A cart's gearbox and motor hang under a 20 mm base plate, and a pair of these parts, 200 mm apart, carries that base between two cross beams. The beams' facing backs are 900 mm apart, and their upper corners are rounded to 25 mm where they are welded to the deck. Measured from the first beam's back, the base reaches from 400 to 750 mm, and its top face lies 163 mm below the deck's underside. Each part takes up to 1.7 kN of weight, plus 1.25 kN m of twisting reaction about the axle when the brake closes. The deck is counted for 15 t on a square metre, and a strip of it about 160 mm wide bears on each part. Forty are needed a year, for a dusty indoor works.

The gap between base and deck is 163 mm, and I use all of it. The plate then stands on edge, with its lower edge on the base and its upper edge against the deck, where it can be welded to both.

Counted as a simple beam of 900 mm, it sees at most 1.25 kN m from the brake and 1.7 x 0.9/4 = 0.38 kN m from the weight. The deck's load, 147 kN on a square metre, adds 147 x 0.16 x 0.9²/8 = 2.4 kN m, which makes 4.0 kN m in all. A 10 mm plate has a section modulus of 10 x 163²/6 = 44,000 mm³, so the stress stays near 91 MPa. Mild steel S235 is ample, and the depth keeps the drive from rocking.

The two upper corners are cut off at 25 mm, so the plate clears the seams between beams and deck. The rest is a plain outline, laser-cut from flat plate, with no holes: the gearbox bolts to the base alone.

The plate is 898 mm long. The beams are in place before it, and at the bay's full 900 mm it would have no play between them. This leaves 1 mm at each end, and the welds close the gaps.

CAD program (FreeCAD, mm):

```python
"""Base cheek. Spans the drive bay and carries the drive base.
x runs along the cart from the axle, so the first beam's back is at x = -600; y is the height over the floor."""

import FreeCAD as App
import Part
from FreeCAD import Vector

RAIL_H = 107
DECK_T = 10
DECK_Z = RAIL_H + 500
UNDER = DECK_Z - DECK_T
STATIONS = [(-3700, 1), (-2750, 1), (-1850, 1), (-900, -1), (50, 1), (1090, -1), (1850, -1), (2750, 1), (3700, -1)]
DRIVE_STATIONS = (6, 7)
AXLE_X, TREAD_D = 2450, 350
AXLE_Z = RAIL_H + TREAD_D / 2
LUG_TOP = 130
SHIM_T = 2
BASE_T = 20
CHEEK_T = 10
FIT_UP = 2  # play between the beams, which are in place before the plate; half at each end

BASE_Z = AXLE_Z + LUG_TOP + SHIM_T

x0, x1 = (STATIONS[k][0] - AXLE_X for k in DRIVE_STATIONS)
x0, x1 = x0 + FIT_UP / 2, x1 - FIT_UP / 2
low, top = BASE_Z + BASE_T, UNDER
corners = [(x0, low), (x1, low), (x1, top - 25), (x1 - 25, top), (x0 + 25, top), (x0, top - 25)]
outline = Part.makePolygon([Vector(x, y, 0) for x, y in corners + corners[:1]])
cheek = Part.Face(outline).extrude(Vector(0, 0, CHEEK_T))

result = cheek
Part.show(result)
```
